This part joins a drone's folding joint to its motor pod and carries the rotor's lift. Measure from the floor of the joint's socket, along the arm.

The joint's socket is 35.25 mm in bore and 45 mm deep. The pod's socket has the same bore and runs from 275 to 320 mm. A bushing with a 2 mm flange sits on the pod end of your part, against that socket's floor. Level M4 cross bolts pass through both sockets, at 37 and 287 mm.

Inside lies a cable sleeve, 10 mm thick, in a loose coil about 32 mm across; it must be able to slide. The rotor's axis is at 377 mm and lifts up to 144 N. The arm is sprayed, hosed and knocked about. We need 600 a year.

Both sockets and the cable coil settle the section. Drawn 34.925 mm tube enters the 35.25 mm bores with room for glue. A 1.2 mm wall leaves 32.5 mm inside, just enough for the 32 mm coil.

That wall is also strong enough. At the joint's mouth the moment is 144 N x 332 mm = 48 N m. The section modulus is 1,036 mm³, so the stress is 46 MPa, about a sixth of the yield of 6061-T6.

The length is 318 mm: 320 between the socket floors, less the bushing's flange. Two 4.3 mm cross holes sit at 37 and 287 mm. They are level, so they lie on the neutral axis when the rotor lifts. The tube is sawn and drilled in a jig, which keeps the two holes in line.

CAD program (CadQuery, mm):

```python
"""Arm tube."""

import cadquery as cq

ROTOR_R = 800
FOLD_R = 420
BOLT_HOLE = 4.3  # M4 cross bolts, close series; a jig keeps an arm square while its glue cures, and its locknuts are only snugged, to 0.8 N m
LUG_L = 48
LUG_BOLT_X = 40
SOCKET_DEPTH = 45
TUBE_D, TUBE_WALL = 34.925, 1.2
NECK_X = -102
POD_BOLT_X = -90
NECK_GROMMET_FLANGE = 2

TUBE_X = FOLD_R + LUG_L - SOCKET_DEPTH
TUBE_L = ROTOR_R + NECK_X + SOCKET_DEPTH - NECK_GROMMET_FLANGE - TUBE_X
TUBE_HOLES = (FOLD_R + LUG_BOLT_X - TUBE_X, ROTOR_R + POD_BOLT_X - TUBE_X)

tube = (
    cq.Workplane("YZ")
    .circle(TUBE_D / 2)
    .circle(TUBE_D / 2 - TUBE_WALL)
    .extrude(TUBE_L)
)
bolt_holes = (
    cq.Workplane("XZ")
    .pushPoints([(x, 0) for x in TUBE_HOLES])
    .circle(BOLT_HOLE / 2)
    .extrude(TUBE_D, both=True)
)

result = tube.cut(bolt_holes)
```
